- One of three posts that hold a brake's fixed plate off its magnet body and so set the air gap.
- Datum: the magnet's pole face. Stacked on it are a gap of 0.2, an armature of 1.8, a friction disc of 1.8, then the plate.
- Armature and disc are measured at assembly; the gap must come out within a few hundredths.
- An M2 screw passes through each post, on a circle of 31.2 diameter.
- The disc, 27.4 across, spins inside the three posts.
- The armature slides along them by up to 0.3, in notches cut to suit, and pushes sideways with up to 16 N in all.
- The magnet's field should go through the armature, not through the posts.
- 30,000 a year.

The gap, armature and disc add up to 3.8 mm, and that is the length. Both ends are faced. Since armature and disc vary, the posts are made in grades 0.02 mm apart and picked to suit the measured pair, which is simpler than grinding the stack.

Stainless 303 turns well and is hardly magnetic, so it does not lead the field past the armature to the plate. Its surface also needs no plating, which would alter the length.

The outside is 3.2 mm, which stays 0.3 mm clear of the spinning disc. The bore is 2.1 mm, close on the M2 screw so that the post cannot wander. That leaves a wall of 0.55 mm, enough for a side push of 16 N even if one post takes all of it.

CAD program (FreeCAD, mm):

```python
"""Brake spacer."""

import FreeCAD as App
import Part
from FreeCAD import Vector

AIR_GAP = 0.2
ARMATURE_T = 1.8
DISC_T = 1.8
SPACER_OD = 3.2
SPACER_ID = 2.1
SPACER_L = AIR_GAP + ARMATURE_T + DISC_T  # made in grades 0.02 apart, and picked to suit the measured armature and disc

ring = Part.makeCylinder(SPACER_OD / 2, SPACER_L)
bore = Part.makeCylinder(SPACER_ID / 2, SPACER_L)

result = ring.cut(bore)
Part.show(result)
```
